- Pivot pin for the links that tilt a rock breaker's hammer; three per machine, 120 a year.
- Datum: the middle of the joint.
- A boss 208 mm long turns on the pin in two 50 mm bushes, each 50 mm long, from 49 to 99 mm either side of the datum. The room between them holds grease.
- Two ears, 20 mm thick with 50 mm bores, stand with their inner faces 106 mm from the datum.
- Outside one ear a 30 mm long collar is welded on, with a 12.5 mm cross hole at mid-length. In one of the three joints the other ear is loose and must not slide off.
- Load: up to 145 kN across the pin, swinging and shaken.
- It must be greased from outside, and come out for new bushes.

Each side carries 72.5 kN, with 42 mm between the middles of bush and ear. That bends the pin with 3.0 kN m, or 248 MPa in a 50 mm section. I take 42CrMo4, turned, induction hardened for the bushes and ground to 49.9 mm.

A head 64 mm across and 8 mm thick keeps the loose ear on. All three pins have it, so there is only one kind to stock. At the other end a 12.5 mm cross hole, 19 mm from the tip, lines up with the collar; one bolt there stops the pin from turning and from creeping out. The pin is 294.5 mm long, which leaves 4 mm showing past the collar and 0.5 mm of play under the head.

Grease enters through a nipple in the head, follows a 9 mm bore and leaves by a 5 mm hole 14 mm from the joint's middle, in the room between the bushes. The bore stops just past that hole, short of the joint's middle.

The part in build123d (millimetres):

```python
"""Link pin. z = 0 is the tip at the collar's end, and the head is on top; the joint's middle is at z = 160."""

import math
from collections import namedtuple
from build123d import *

Round = namedtuple("Round", "x y r")
Turned = namedtuple("Turned", "outside bore grooves recesses coves", defaults=((), (), (), ()))
FIT = 0.1
COVE = 1.5  # radius in the corners of hardened pieces
PIN, ELBOW_PIN, FOOT_PIN = 50, 60, 70
COLLAR_LENGTH = 30
SIDE_GAP = 2
PIN_PROUD = 4
PIN_HEAD = (64, 8)
EYE_WIDTH, LINK_WIDTH, FOOT_WIDTH, EAR_PLATE, FORK_PLATE = 60, 208, 282, 20, 45  # widths
LUG_Z, EAR_Z, CHEEK_Z = EYE_WIDTH / 2 + SIDE_GAP, LINK_WIDTH / 2 + SIDE_GAP, FOOT_WIDTH / 2 + SIDE_GAP
CROSS_HOLE, NIPPLE, GREASE_WAY, GREASE_OUTLET = 12.5, 10, 9, 5  # grease nipples M10 x 1
CHEEK_BOSS = 35
CUT = Mode.SUBTRACT


def way(angle):
    return Vector(math.cos(math.radians(angle)), math.sin(math.radians(angle)))


def heading(a, b):
    return math.degrees(math.atan2(b[1] - a[1], b[0] - a[0]))


def outline(*nodes):
    """A flat face inside those corners and arcs."""
    radii = [n.r if isinstance(n, Round) else 0 for n in nodes]
    runs = [heading(a, b) + math.degrees(math.asin((ra - rb) / math.dist(a[:2], b[:2]))) for a, b, ra, rb in zip(nodes, nodes[1:] + nodes[:1], radii, radii[1:] + radii[:1])]
    arcs = []
    for node, r, before, after in zip(nodes, radii, runs[-1:] + runs, runs):
        centre, turn = Vector(*node[:2]), math.remainder(after - before, 360)
        if r:
            turn = (after - before) % math.copysign(360, r)
        elif node[2:]:
            r = math.copysign(node[2], turn)
            centre += way(before + turn / 2 + 90) * (r / math.cos(math.radians(turn / 2)))
        arcs.append([centre + way(before + turn * k - 90) * r for k in ((0, 0.5, 1) if r else (0,))])
    edges = []
    for arc, following in zip(arcs, arcs[1:] + arcs[:1]):
        edges += [Edge.make_three_point_arc(*arc)] if arc[1:] else []
        edges += [Edge.make_line(arc[-1], following[0])] if (arc[-1] - following[0]).length > 1e-6 else []
    return Face(Wire(edges))


def half_section(points):
    return Face(Wire.make_polygon([(d / 2, 0, z) for d, z in points]))


def turned(shape):
    bore = shape.bore or ((0, shape.outside[0][1]), (0, shape.outside[-1][1]))
    with BuildPart() as part:
        revolve(half_section([*shape.outside, *bore[::-1]]), Axis.Z)
        for d, a, b in shape.grooves:
            revolve(half_section(((d, a), (2 * d, a), (2 * d, b), (d, b))), Axis.Z, mode=CUT)
        for d, a, b in shape.coves:
            revolve(Plane.XZ * outline((d / 2, a, COVE), (2 * d, a), (2 * d, b), (d / 2, b, COVE)), Axis.Z, mode=CUT)
        for d, a, b in shape.recesses:
            revolve(half_section(((0, a), (d, a), (d, b), (0, b))), Axis.Z, mode=CUT)
    return part.part


def rod(d, at, along, length):
    """A plain cylinder from a point in a direction: a stub to add, or a drilling to take away."""
    return Solid.make_cylinder(d / 2, length, Plane(at, z_dir=along))


def cross_drilled(shape, *places):
    """A turned piece with holes along x for cross bolts."""
    with BuildPart() as part:
        add(turned(shape))
        add([rod(CROSS_HOLE, (-100, 0, z), (1, 0, 0), 200) for z in places], mode=CUT)
    return part.part


def pin_shape(d, length, headed=False):
    neck = length - PIN_HEAD[1]
    end = ((d - FIT, neck), (PIN_HEAD[0], neck), (PIN_HEAD[0], length - 1), (PIN_HEAD[0] - 2, length)) if headed else ((d - FIT, length - 3), (d - 4, length))
    return Turned(((d - 4, 0), (d - FIT, 3), *end), coves=((d - 4, neck - 2 * COVE, neck),) if headed else ())


PIN_HOLE_Z = PIN_PROUD + COLLAR_LENGTH / 2
PINS = {"Foot pin": (FOOT_PIN, CHEEK_Z + CHEEK_BOSS, 62), "Elbow pin": (ELBOW_PIN, EAR_Z + FORK_PLATE, 35), "Link pin": (PIN, EAR_Z + EAR_PLATE, 14), "Cylinder pin": (PIN, LUG_Z + EAR_PLATE, 0),
        "Knuckle pin": (PIN, EAR_Z + EAR_PLATE, None)}
HEADED = ("Link pin", "Knuckle pin")


def pin_length(name):
    return PIN_PROUD + COLLAR_LENGTH + 2 * PINS[name][1] + (PIN_HEAD[1] + 0.5 if name in HEADED else PIN_PROUD)


def outlet_depth(name):
    """From the nipple's end."""
    return pin_length(name) - PIN_PROUD - COLLAR_LENGTH - sum(PINS[name][1:])


def grease_ways(end, inward, outlet):
    return [rod(NIPPLE, (0, 0, end), (0, 0, inward), 10), rod(GREASE_WAY, (0, 0, end), (0, 0, inward), outlet + 5), rod(GREASE_OUTLET, (0, 0, end + inward * outlet), (1, 0, 0), FOOT_PIN)]


name = "Link pin"

with BuildPart() as pin:
    add(cross_drilled(pin_shape(PINS[name][0], pin_length(name), name in HEADED), PIN_HOLE_Z))
    add(grease_ways(pin_length(name), -1, outlet_depth(name)), mode=CUT)

result = pin.part
```
